Eight of these bearings, 12,000 a year, carry the four rollers of an office paper folder, each on a 7.95 mm steel journal at 667 rpm with up to about 100 N including belt pull, in a dusty room and without servicing. Each sits in a window 14.4 mm wide in a 3 mm frame plate; six of them must slide along the window as paper passes, pushed by a coil spring 8 mm in outside diameter that lies in the middle of the plate's thickness and presses with 30 N. Taking the plate's outer face as datum, the roller's shoulder turns 6.3 mm inward and a gear, pulley or spacer 3.3 mm outward, and the bearing must stay between them.

Twelve thousand a year, with a square body and a plain bore, suits pressing and sintering. Sintered bronze also holds oil, which answers the call for no servicing. The bore is sized after sintering to 8 mm, 0.05 mm over the journal.

The body is 14 mm square, 0.4 mm free in the window, and reaches 6 mm inward through the plate. Outside lies a 3 mm flange, 20 mm long across the sliding direction, so it overlaps the window on both sides and stops the bush from slipping inward. The gear, pulley or spacer stops it the other way.

Along the sliding direction the flange is flush with the body. That makes one flat end face 9 mm high, enough for the whole 8 mm spring.

The bore is 9 mm long, so 100 N gives 100 / (8 × 9) = 1.4 MPa at 0.28 m/s, a light duty for oiled bronze. The upright corners are rounded by 0.5 mm.

CAD program (CadQuery, mm):

```python
"""Roller bush."""

import cadquery as cq

PLATE = 3
BLOCK = 14
BORE = 8

plate = (
    cq.Workplane("XY")
    .rect(BLOCK, BLOCK + 6)
    .extrude(-PLATE)
    .edges("|Z")
    .fillet(0.5)
)

bush = (
    cq.Workplane("XY")
    .rect(BLOCK, BLOCK)
    .extrude(2 * PLATE)
    .edges("|Z")
    .fillet(0.5)
    .union(plate)
    .faces(">Z")
    .workplane(origin=(0, 0, 0))
    .hole(BORE)
)

result = bush
```
